- Purpose: drive the belt of a tracked robot from its axle, with 11 N·m at the peak and 263 N of belt pull and weight.
- Widths count outward from the inner face of a loose flange ring.
- Flange ring: 0 to 3, bore 76, outside 114.3, held by six M3 screws on a 90 mm circle that reach 5 beyond it.
- Belt: type H, 12.7 pitch, 12.7 wide, centred at 9.75. One wheel turn must move it 27 teeth.
- Axle: from 0.5 to 14.7, 9.9 across four flats, with round corners of 11.98. A sleeve butts against the hub at 1.
- An M6 cap screw with a 14.7 × 2.5 washer, seated at 15.2, pulls the wheel on.
- An M6 set screw at 10 takes up play on a flat and must be reachable with the belt off.
- Wheel without its screw: at most 21 wide.
- Dirt and splashes; 80 a year.

The wheel must be light, true and toothed. I turn it from 6061, mill the 27 grooves and broach the bore. A mould would not pay at this volume.

The outer flange is part of the wheel, 2.5 mm thick. The inner side stays open, so the cutter can reach the grooves before the loose ring goes on. Between the flanges the belt has 13.5 mm. A spigot of 75.96 mm centres the ring.

The bore is 10 mm square with 12 mm round corners. The flats drive and the corners centre. At 11 N·m the flats bear about 60 MPa.

The washer sits in a 15 mm counterbore, 3 mm deep. Three 14.5 mm holes on a 39 mm circle lighten the disc. One of them also lies on the way to the set screw: a 6.5 mm hole through the tread lets the key in, and the thread starts at the hole's inner side. From hub to outer face the wheel is 18 mm wide.

CAD program (build123d, mm):

```python
"""Drive wheel."""

import math
from build123d import *

LEAD = 0.5  # lead-in of the spigot
BREAK = 0.3  # broken edge
BELT_PITCH = 12.7
WHEEL_TEETH = 27
BELT_LINE = 0.69  # from the land between the teeth to the cords
FLANK = 20
GROOVE_H, GROOVE_W, GROOVE_R, TIP_R = 3.05, 4.2, 1.6, 1.6
PITCH_R = WHEEL_TEETH * BELT_PITCH / (2 * math.pi)
TOOTHED_R = PITCH_R - BELT_LINE
WHEEL_W = 19
WHEEL_D = 114.3
INNER_FLANGE, OUTER_FLANGE = 3, 2.5
DISH_D, DISH_DEEP = 57, 0.8
EYE_D, EYE_CIRCLE, EYES = 14.5, 39, 3
WASHER_SEAT = 15
WASHER_SEAT_DEEP = 3
KEY_HOLE, SET_SCREW_Z = 6.5, 10  # way through the tread to the set screw
SPIGOT_D, HUB_Z = 76, 1
SQUARE = 10
FLANGE_CIRCLE, FLANGE_SCREWS, FLANGE_SCREW_DEEP = 90, 6, 6.5
WASHER_Z = WHEEL_W - DISH_DEEP - WASHER_SEAT_DEEP
AXLE_BEARING = (12, 28, 8)  # the axle's 6001 bearing: bore, outside, width; its bore is also the round of the square's corners
SPIGOT_PLAY = 0.04
UP = (Align.CENTER, Align.CENTER, Align.MIN)


def polar(r, degrees):
    return r * math.cos(math.radians(degrees)), r * math.sin(math.radians(degrees))


def bolt_circle(d, count, start=45):
    return [polar(d / 2, start + k * 360 / count) for k in range(count)]


def half_section(*corners):
    """The sketch of a turned piece, from its corners (radius, height) or (radius, height, chamfer)."""
    with BuildSketch(Plane.XZ) as section:
        Polygon(*[corner[:2] for corner in corners], align=None)
        for r, z, size in (corner for corner in corners if len(corner) == 3):
            chamfer(section.vertices().sort_by_distance((r, z, 0))[0], size)
    return section.sketch


def wheel_face(bore):
    """The section's corners from the outer flange over the dished face and through the bore."""
    dish = WHEEL_W - DISH_DEEP
    return [(WHEEL_D / 2, WHEEL_W - OUTER_FLANGE, BREAK), (WHEEL_D / 2, WHEEL_W, BREAK), (DISH_D / 2, WHEEL_W), (DISH_D / 2 - DISH_DEEP, dish),
            (WASHER_SEAT / 2, dish, BREAK), (WASHER_SEAT / 2, WASHER_Z), (bore / 2, WASHER_Z), (bore / 2, HUB_Z, (AXLE_BEARING[0] - bore) / 2 + BREAK)]


def drilled_wheel(blank):
    """Three eyes; the key reaches the set screw through the tread and the first eye."""
    with BuildPart() as wheel:
        add(blank)
        with PolarLocations(EYE_CIRCLE / 2, EYES):
            Hole(EYE_D / 2)
        chamfer(wheel.edges(Select.LAST).filter_by(GeomType.CIRCLE), BREAK)
        with Locations(Plane((0, 0, SET_SCREW_Z), z_dir=(1, 0, 0))):
            Cylinder(6 / 2, EYE_CIRCLE / 2, align=UP, mode=Mode.SUBTRACT)
            with Locations((0, 0, EYE_CIRCLE / 2)):
                Cylinder(KEY_HOLE / 2, WHEEL_D / 2, align=UP, mode=Mode.SUBTRACT)
    return wheel.part


def wheel_teeth():
    """The ring of teeth to ISO 5294, with a groove on +x."""
    deep = GROOVE_H + 1
    wide = GROOVE_W / 2 + deep * math.tan(math.radians(FLANK))
    with BuildSketch() as groove:
        with Locations((TOOTHED_R - GROOVE_H, 0)):
            Polygon((0, -GROOVE_W / 2), (deep, -wide), (deep, wide), (0, GROOVE_W / 2), align=None)
        fillet(groove.vertices().group_by(Axis.X)[0], GROOVE_R)
    with BuildSketch() as teeth:
        Circle(TOOTHED_R)
        with PolarLocations(0, WHEEL_TEETH):
            add(groove.sketch, mode=Mode.SUBTRACT)
        fillet(teeth.vertices().group_by(SortBy.DISTANCE, tol_digits=3)[-1], TIP_R)
        Circle(SPIGOT_D / 2 - 1, mode=Mode.SUBTRACT)
    return teeth.sketch


def square_bore():
    """A square whose corners are the axle's round."""
    with BuildSketch() as bore:
        Circle(AXLE_BEARING[0] / 2)
        Rectangle(SQUARE, SQUARE, mode=Mode.INTERSECT)
    return bore.sketch


teeth, bore, spigot = wheel_teeth(), square_bore(), (SPIGOT_D - SPIGOT_PLAY) / 2
with BuildPart() as wheel:
    revolve(half_section((spigot, HUB_Z, LEAD), (spigot, WHEEL_W - OUTER_FLANGE), *wheel_face(SQUARE)), Axis.Z)
    with BuildSketch(Plane.XY.offset(INNER_FLANGE)):
        add(teeth)
    extrude(amount=WHEEL_W - OUTER_FLANGE - INNER_FLANGE)
    extrude(bore, WASHER_Z, mode=Mode.SUBTRACT)
    with Locations(*[(x, y, INNER_FLANGE) for x, y in bolt_circle(FLANGE_CIRCLE, FLANGE_SCREWS, 30)]):
        Cylinder(3 / 2, FLANGE_SCREW_DEEP, align=UP, mode=Mode.SUBTRACT)

result = drilled_wheel(wheel.part)
```
